- The part holds a levelling foot under the drip tray of a floor-standing cooler and passes the foot's load into the tray.
- Foot: M10 screw, coming up through an 11 mm hole in the tray's 2 mm stainless floor. It reaches 32 mm above the floor's upper face when fully in, and is screwed out by up to 22 mm to level the unit.
- The tray holds water round the part, and none may run out through the hole.
- A 2 mm stiffening plate, 30 high, is welded against the part's side and is placed to suit it.
- Room: a door passes 57 mm above the tray's floor.
- Load: 1500 N upward, with the door open and most of the weight on one foot.
- Two per unit, 1000 a year.

A nut under the tray would leave the hole open to the water, so the thread goes into a blind boss that stands inside the tray. It is turned from 25 mm stainless 304 bar, welded round its foot and coated with the tray.

The thread is 35 deep, to take the 32 mm of screw. With the foot out by 22, 10 mm stay engaged, one full diameter. The tapping drill runs 40 deep plus its point, and a boss 46 high still keeps more than 3 mm of solid metal above it. That leaves 11 mm under the door.

The wall round the M10 thread is 7.5 mm. It keeps the welds to the tray and the stiffening plate away from the thread, which heat could otherwise distort.

The part in OpenSCAD (millimetres):

```openscad
// Foot boss. Blind, so that the tray stays tight; its wall keeps the thread clear of the welds.
//
// Drawn upside down: z = 0 is the open end, which stands on the tray's floor, and -z points up in the unit.

$fn = 96;
eps = 0.01;

M10_D = 10;
M10_DRILL = 8.5;
DRILL_POINT = 0.3;
BOSS_D = 25;
BOSS_H = 46;
BOSS_TAP = 35;
BOSS_DRILL = 40;  // the feet screw out by 22

// What a twist drill takes away.
module drilled(d, depth) {
    rotate_extrude()
        polygon([
            [0, eps],
            [0, -depth - DRILL_POINT * d],
            [d / 2, -depth],
            [d / 2, eps]
        ]);
}

difference() {
    translate([0, 0, -BOSS_H])
        cylinder(d = BOSS_D, h = BOSS_H);
    drilled(M10_DRILL, BOSS_DRILL);
    translate([0, 0, -BOSS_TAP])
        cylinder(d = M10_D, h = BOSS_TAP + 2 * eps);
}
```
